The frame of a hand-held door-mounting jig, under 400 g in all, bears on a cabinet panel's edge and underside against 800 N of clamp thrust, and guides a sliding door support loaded with 110 N. Measured from the panel's edge plane and underside, the thrust axis is 13.5 mm inside the cabinet and needs backing 5 mm beyond; a top plate sits 39.5 mm up, its two M6 screws 14 mm outside, 31 mm apart and 12 mm deep; the support's T-shaped guide, 37 mm high, starts 3.1 mm outside with a head 24.8 x 3.8 mm and a 19 mm stem (lower corners 7.5 and 5 mm radius), and slides from 42.5 mm below up to the plate. The support's 89 mm crossbar passes 22.2 mm outside and needs 20 mm free at each end; drops of 0 to 30 mm must be readable to 1 mm, on 10,000 a year, without a marking laser.

Bearing on both edge and underside calls for an upright with a jaw on its front, and low mass points to aluminium. I extrude upright and jaw as one 6063-T6 section and saw it 45 mm wide, which leaves 22 mm of crossbar free on each side.

The jaw is 20 mm long, so its flat runs 6 mm past the thrust axis. At 5 mm thick, 800 N at its end gives 800 x 19.5 / 187.5 = 83 MPa at the root. Behind the jaw's middle 25 mm the guide leaves a wall of only 3 mm, which takes its share of the moment half above and half below the jaw: 800 x 19.5 / 45 / 2 / 1.5 = 116 MPa. 6063-T6 yields at 170 MPa, so both hold.

The guide is milled from the back: a 20 mm channel with a groove 25 mm wide and 4 mm deep behind its lips. That leaves the support's head 0.2 mm of play in width and in depth. The channel is open at the top, since the head can't pass the lips. Its floor is the lower stop.

The M6 holes are tapped 15 mm and drilled 18 mm, so the screws don't bottom. After anodising, 1 mm ticks are engraved 0.2 mm deep on both sides, bright against the colour. Every fifth runs the full depth of the upright.

The model, in CadQuery:

```python
"""Body. The panel's edge plane is y = 0, with the cabinet toward -Y; the panel's underside is at z = 45.5."""

import cadquery as cq

fixing_d = 6
fixing_drill = 5
width, body_depth, body_height = 45, 22, 85
jaw_z, jaw_length, jaw_thick = 45.5, 20, 5
corner_r = 0.5  # corners of the extruded sections
wall, floor = 3, 3  # in front of and below the guide channel
channel_width, channel_r = 20, 5
groove_width, groove_depth, groove_r = 25, 4, 7.5  # T-slot for the bar's rails
fixing_tapped, fixing_drilled = 15, 18
scale_length, scale_step = 30, 5  # millimetres down from the jaw's face, on the sides
tick_depth = 0.2
tick_length = 5  # short ticks beside the bar
lift_y = 14
fixing_x = 15.5
fixing_places = [(-fixing_x, lift_y), (fixing_x, lift_y)]


def round_ended(across, bottom, top, radius, depth):
    """Upright slot, cut back from the wall, with its two lower corners rounded."""
    return (
        cq.Workplane("XZ", origin=(0, wall, 0))
        .center(0, (bottom + top) / 2)
        .rect(across, top - bottom)
        .extrude(-depth)
        .edges("|Y and <Z")
        .fillet(radius)
    )


# The extruded section: upright and fixed jaw
body = (
    cq.Workplane("YZ")
    .polyline([
        (0, 0),
        (body_depth, 0),
        (body_depth, body_height),
        (0, body_height),
        (0, jaw_z),
        (-jaw_length, jaw_z),
        (-jaw_length, jaw_z - jaw_thick),
        (0, jaw_z - jaw_thick),
    ])
    .close()
    .extrude(width / 2, both=True)
    .edges("|X")
    .fillet(corner_r)
)

# Guide channel and its grooves, open at the top
body = body.cut(round_ended(channel_width, floor, body_height, channel_r, body_depth))
body = body.cut(round_ended(groove_width, floor, body_height, groove_r, groove_depth))

body = (
    body.copyWorkplane(cq.Workplane("XY", origin=(0, 0, body_height)))
    .pushPoints(fixing_places)
    .cboreHole(fixing_drill, fixing_d, fixing_tapped, fixing_drilled)
)

# A scale on each side; every fifth tick runs through to the front edge
for length, step in ((body_depth, scale_step), (tick_length, 1)):
    ticks = (
        cq.Workplane("XZ", origin=(0, body_depth, 0))
        .pushPoints([(x, jaw_z - mm) for x in (-width / 2, width / 2)
                     for mm in range(0, scale_length + 1, step)])
        .polygon(4, 2 * tick_depth)
        .extrude(length)
    )
    body = body.cut(ticks)

result = body
```
